Two round sampling cups drop through the floor plate of a duct robot. Dust must not get past them into the hull, and it should be wiped off them as they rise.
- Cups: 86.4 mm outside, smooth, 94 mm between centres.
- Openings in the floor plate: 88.4 mm, on the same centres.
- Travel: about 15 mm to a flat duct floor. The cup's wall then still ends 2.7 mm above the plate, except at two short dips in one cup, which end 0.6 mm below the plate's top.
- Side walls stand 50 mm from the line of centres.
- Each cup can tilt slightly and has only 8 N to press with, so drag must stay near 1 N.
- Dry dust; 200 a year.

A rubber wiper would drag more on a tilting cup, which has only 8 N. Felt gives way, drags little and holds dry dust, so the seal is self-adhesive felt, cut by laser.

The openings are 86.3 mm, just under the cups' 86.4, so the felt touches all round without squeezing. It reaches about 1 mm inward over the plate's opening, and 3.3 mm of width outside that is left to stick down. The outside is 95 mm round each cup, which clears the side walls by 2.5 mm.

At that size the two rings overlap by 1 mm between the cups, so they are made as one piece. That sets their spacing by itself when it is stuck down. The inside corners at the waist are rounded.

The felt is 5 mm thick. With the cup on the floor, 2.7 mm of its wall still stands in the seal. Only at the two dips does the wall leave the felt, and a little dust can pass there.

The model, in build123d:

```python
"""Belly seal. Stuck on the floor round both cups: it wipes them as they rise and keeps the dust out of the hull"""

from build123d import *

SIDES = (1, -1)  # one cup each way along y
CUP_Y = 47
CUP_D = 86.4
BELLY_SEAL = (95, 5)  # felt round both cups: outside and thickness


def round_inside(r):
    """Rounds all inside corners of the sketch in hand."""
    offset(amount=r)
    offset(amount=-r)


with BuildPart() as felt:
    with BuildSketch():
        with Locations(*[(0, s * CUP_Y) for s in SIDES]):
            Circle(BELLY_SEAL[0] / 2)
        round_inside(2)
        with Locations(*[(0, s * CUP_Y) for s in SIDES]):
            Circle(CUP_D / 2 - 0.05, mode=Mode.SUBTRACT)
    extrude(amount=BELLY_SEAL[1])

result = felt.part
```
